- The top plate of a lamp tower: 14 lamps hang from it, and the sensor head stands on it.
- Datum: the tower's axis and the plate's underside; angles from the first lamp.
- Column flange below: 130 mm across, a 51.7 mm pilot, six M6 threads on a 105 mm circle, the first at 0°.
- Lamp sockets below: on radius 146 mm, evenly spaced, each with two M3 screws 11 mm to each side. A terminal neck of 11.6 mm diameter, 8 mm long, points up through the plate.
- Collar: goes round the plate with a 157.5 mm bore radius and rests on its top by a shoulder that begins at radius 153.5 mm. Four M4 x 16 screws come in radially through 6 mm of collar, 4 mm below the shoulder, at 38.6°, 141.4°, 218.6° and 321.4°.
- Circuit board above: four M3 spacers on radius 100 mm, at 0°, 90°, 180° and 270°.
- Two M4 earth screws on top.
- Side load on the collar: 140 N. UV-C from below. 250 a year.

Nearly everything here is a hole pattern in one plane, so a laser-cut disc is the natural form. The exception is the collar's four screws, which enter through the edge and so set the thickness. In 8 mm, an M4 thread keeps 2 mm of metal above and below. The same 8 mm lets the sockets' necks line their holes from face to face, so no lead touches an edge.

I choose 6061-T6 because it holds the small threads: M3 for sockets and spacers, M4 for earth and collar. Left bare, it withstands the UV-C and gives the earth screws clean contact.

The disc has a radius of 157.2 mm, 0.3 mm less than the collar's bore, so the collar drops on. The 12 mm lead holes still leave 5.2 mm to the rim. A 52 mm bore centres the plate on the flange's pilot. The rim threads are 12 mm deep, for screws that reach in about 10 mm.

CAD program (CadQuery, mm):

```python
"""Head plate."""

import math
import cadquery as cq

FLANGE_PCD = 105
HEAD_PILOT_D = 52
LAMPS = 14
LAMP_R = 146
SOCKET_SCREW = 11
LEAD_HOLE_D = 12
LAMP_STEP = 360 / LAMPS
LAMP_ANGLES = [k * LAMP_STEP for k in range(LAMPS)]
HEAD_T = 8
SPOKE_THREAD = 12
SPOKE_DRILL = 15
SPOKE_ANGLES = [k * LAMP_STEP for k in (1.5, 5.5, 8.5, 12.5)]
HEAD_SEAT_R = 157.5
HEAD_R = HEAD_SEAT_R - 0.3
RIM_SCREW_ANGLES = SPOKE_ANGLES
SENSOR_POST_R, SENSOR_POST_ANGLES = 100, (0, 90, 180, 270)
BONDS = [(-72, -14), (-120, 30)]
CLEAR = {3: 3.4, 4: 4.5, 5: 5.5, 6: 6.6, 8: 9}  # clearance holes
PITCH = {3: 0.5, 4: 0.7, 5: 0.8, 6: 1, 8: 1.25, 12: 1.75}


def polar(r, angle, z=0, side=0):
    c, s = math.cos(math.radians(angle)), math.sin(math.radians(angle))
    return (r * c - side * s, r * s + side * c, z)


def radial(r, angle, z=0, side=0):
    """A place on a cylinder about Z, its own z pointing outward and its y upward."""
    return cq.Location(cq.Plane(polar(r, angle, z, side), polar(1, angle + 90), polar(1, angle)))


FLANGE_HOLES = [polar(FLANGE_PCD / 2, 60 * k)[:2] for k in range(6)]
SENSOR_POSTS = [polar(SENSOR_POST_R, a)[:2] for a in SENSOR_POST_ANGLES]
LEAD_HOLES = [polar(LAMP_R, a)[:2] for a in LAMP_ANGLES]
SOCKET_HOLES = [polar(LAMP_R, a, 0, s * SOCKET_SCREW)[:2] for a in LAMP_ANGLES for s in (-1, 1)]


def tapped_hole(d, thread, drilled):
    """A blind thread at its major diameter, and the tap drill's hole below it."""
    core = (d - PITCH[d]) / 2
    return (
        cq.Workplane("XZ")
        .polyline([(0, 1), (d / 2, 1), (d / 2, -thread), (core, -thread), (core, -drilled), (0, -drilled - 0.6 * core)])
        .close()
        .revolve(360, (0, 0), (0, 1))
    )


plate = (
    cq.Workplane("XY")
    .circle(HEAD_R)
    .extrude(HEAD_T)
    .faces(">Z")
    .workplane(origin=(0, 0, HEAD_T))
    .hole(HEAD_PILOT_D)
    .pushPoints(LEAD_HOLES)
    .hole(LEAD_HOLE_D)
    .pushPoints(SOCKET_HOLES + SENSOR_POSTS)  # M3
    .hole(3)
    .pushPoints(BONDS)  # M4
    .hole(4)
    .pushPoints(FLANGE_HOLES)
    .hole(CLEAR[6])
)

rim_hole = tapped_hole(4, SPOKE_THREAD, SPOKE_DRILL).val()
for a in RIM_SCREW_ANGLES:
    plate = plate.cut(cq.Workplane(obj=rim_hole.moved(radial(HEAD_R, a, HEAD_T / 2))))

result = plate
```
